Each handle tube of a pair of shears ends in an open steel edge that must be closed off and made safe for the hand. From the tube's rear end, forward positive, the grip in front of this piece stops at 16 mm on the axis. It stops on a plane slanted by 20 degrees, nearest the tube's end on the handle's outer side, and is a flat oval of 43 x 33 mm there. The tube is 34 x 24 mm outside, powder coated, with a 0.8 mm wall. The piece is glued on with polyurethane. It takes the knocks when the shears are dropped or stood on their handles, in cold sheds too, and may add up to 20 mm to the handle's length. Both handles need one, so 200,000 a year.

This is a hollow cap in PA6-GF30, which stands knocks and takes the same glue as nylon grips. The front matches the grip's 43 x 33 mm oval and its 20 degree joint; from there the sides narrow toward the rear.

The bore takes between 10 and 22 mm of tube, because of the slant. It leaves 0.15 mm a side for glue at its inner end and opens forward with draft, and four straight ribs centre the tube. At its end the hollow steps inward, so the tube's edge lands on a ledge and sets the depth.

Behind the tube the hollow continues, with a 3 mm end wall, so that no thick lump is left to sink. The rear face is slanted and its edges are rounded for the palm. The cap adds about 14 mm to the handle. Two mould halves and one core, drawn out to the front, make it.

The model, in FreeCAD:

```python
"""Grip end. x runs forward along the tube's axis, and the tube's rear end is at x = -273 (outer_end); +y is the handle's outer side."""

import FreeCAD as App
import Part
from FreeCAD import Vector
from math import radians, tan

draft = 0.5
snug = 0.1
tube_w = 30
tube_h = 20
tube_l = 280
outer = 2
outer_x = 7
outer_end = outer_x - tube_l
grip = 6.5
seam_x = -257
seam_slant = 20
glue_line = 0.15
end_corners = [(-244, 24, 0), (-276, 24, 0), (-287, -12, 3), (-280, -24, 0), (-244, -24, 0)]
end_ovals, end_wall = [(-247, grip), (-262, grip - 0.2), (-288, 4.3)], 3
past = 10  # how far a body runs on before it is cut aslant


def rounded(corners, inset, z):
    """The outline through corners (x, y, radius) at height z, drawn in by inset."""
    points = [Vector(x, y, z) for x, y, r in corners]
    normals = []
    for start, stop in zip(points, points[1:] + points[:1]):
        side = (stop - start).normalize()
        normals.append(Vector(side.y, -side.x, 0))

    turns = []
    for i, point in enumerate(points):
        before, after = normals[i - 1], normals[i]
        radius = max(corners[i][2] - inset, 0)
        centre = point - (before + after) * ((inset + radius) / (1 + before.dot(after)))
        if radius:
            middle = (before + after).normalize()
            turns.append([centre + n * radius for n in (before, middle, after)])
        else:
            turns.append([centre])

    edges = []
    for turn, following in zip(turns, turns[1:] + turns[:1]):
        if len(turn) == 3:
            edges.append(Part.Arc(*turn).toShape())
        edges.append(Part.LineSegment(turn[-1], following[0]).toShape())
    return Part.Wire(edges)


def oval(x, off):
    y = (tube_w - tube_h) / 2
    r = tube_h / 2 + off
    return Part.Wire([
        Part.LineSegment(Vector(x, -y, r), Vector(x, y, r)).toShape(),
        Part.Arc(Vector(x, y, r), Vector(x, y + r, 0), Vector(x, y, -r)).toShape(),
        Part.LineSegment(Vector(x, y, -r), Vector(x, -y, -r)).toShape(),
        Part.Arc(Vector(x, -y, -r), Vector(x, -y - r, 0), Vector(x, -y, r)).toShape(),
    ])


def ovals(*stations):
    """A solid through ovals at (x, stand-off)."""
    return Part.makeLoft([oval(x, off) for x, off in stations], True, True)


def seat(off, start, mouth, gap, rib_gap):
    """A drafted bore, with four straight ribs that grip or centre the tube"""
    length = mouth - start
    bore = ovals((start, off + gap), (mouth, off + gap + abs(length) * tan(radians(draft))))
    core = Part.Face(oval(start, off + rib_gap)).extrude(Vector(length, 0, 0))
    for way in (1, -1):
        for angle in (45 - way * 90, 135 - way * 90):
            rib = Part.makeBox(length, 5, 2, Vector(start, tube_h / 2 + off - 2.5, -1))
            rib = rib.rotated(Vector(0, 0, 0), Vector(1, 0, 0), angle)
            rib = rib.translated(Vector(0, way * (tube_w - tube_h) / 2, 0))
            bore = bore.cut(rib.cut(core))
    return bore


def slanted(x, angle):
    """An upright plane across the handle that faces forward, turned outward by angle."""
    return App.Placement(Vector(x, 0, 0), App.Rotation(Vector(0, 0, 1), angle))


def end_room():
    # the wall is as thick as the corner's radius, so the room's corners are all sharp
    outline = Part.Face(rounded(end_corners, end_wall, -tube_h)).extrude(Vector(0, 0, 2 * tube_h))
    return (
        ovals((outer_end, outer - 0.7), (end_ovals[-1][0], outer - 1))
        .common(outline)
        .fuse(seat(outer, outer_end, seam_x + past, glue_line, snug))
        .removeSplitter()
    )


taper = tube_h * tan(radians(2))
outline = Part.makeLoft(
    [rounded(end_corners, inset, z) for inset, z in ((taper, -tube_h), (0, 0), (taper, tube_h))],
    True,
    True,
)
end = ovals(*end_ovals).common(outline).removeSplitter()

rim = [
    e
    for e in end.Edges
    if e.CenterOfMass.x < outer_end and not isinstance(e.Curve, Part.Line) and abs(e.CenterOfMass.z) > 1
]
end = end.makeFillet(1.5, rim)

front = Part.makeBox(tube_l, tube_l, tube_l, Vector(0, -tube_l / 2, -tube_l / 2))
front.Placement = slanted(seam_x, seam_slant)
end = end.cut(front)
end = end.cut(end_room()).removeSplitter()

result = end
Part.show(result)
```
